Under the swing axis of a floor-mounted robot there is a hollow cast dome, open at the bottom. A loop of cables lies in it and twists as the robot turns. The dome needs a floor.

- Cast recess in the underside: its seat lies 8 mm above the machine frame and is 356 mm across; the opening inside is 314 mm across.
- Six M5 threads on a 336 mm circle, the first at 30° from straight ahead.
- Nothing may stand below the robot's foot. Its eight pads sit on a machine frame and hold the rest of the foot 4 mm clear, so liquid can run out between them.
- The cables weigh about 5 kg and rest on the floor. It shouldn't sag by more than 1 mm.
- Water and oil can run down the cable tube in the centre and must not collect.
- Fitted from below before the robot is set down, and out of reach afterwards.
- Volume: 1,500 a year.

Light load, flat seat and no access later: a plain disc that won't rust is what this asks for. It is 2 mm mild steel, laser cut and zinc plated, because it may stand wet for years.

At 352 mm across it goes up into the 356 mm cast recess with 2 mm to spare all round, and its screws hold it against the rim outside the 314 mm opening. Six 5.5 mm holes match the threads. Plate and low button heads take about 5 mm of the 8 mm above the frame, so nothing reaches it.

As a disc supported at its screws, with all 50 N in the middle, it sags by about 0.5 mm. That is within the limit, so thicker sheet would only add weight.

Four 6 mm holes let liquid out. Three lie 148 mm from the centre, just inside the opening's edge. The fourth is in the centre, because the loaded plate is lowest there, about 0.4 mm below the other three, and with those alone a puddle would stay.

CAD program (FreeCAD, mm):

```python
"""Floor plate, drawn upside down: z = 0 is the face that meets the recess's seat, and z points down to the machine frame."""

import math
import FreeCAD as App
import Part
from FreeCAD import Vector

CLEARANCE = {3: 3.4, 4: 4.5, 5: 5.5, 6: 6.6, 8: 9, 10: 11, 12: 13.5, 16: 17.5, 20: 22}


def polar(radius, angle):
    return radius * math.cos(math.radians(angle)), radius * math.sin(math.radians(angle))


def circle_of(radius, count, start=0):
    return [polar(radius, start + 360 * k / count) for k in range(count)]


FLOOR_RADIUS, FLOOR_SHEET = 176, 2
FLOOR_SCREWS = circle_of(168, 6, 30)
FLOOR_DRAINS = [(0, 0), *circle_of(148, 3)]      # the loaded plate is lowest in its centre


def drill(spots, d):
    return [Part.makeCylinder(d / 2, FLOOR_SHEET, Vector(x, y, 0)) for x, y in spots]


plate = Part.makeCylinder(FLOOR_RADIUS, FLOOR_SHEET)
plate = plate.cut(drill(FLOOR_SCREWS, CLEARANCE[5]) + drill(FLOOR_DRAINS, 6))

result = plate
Part.show(result)
```
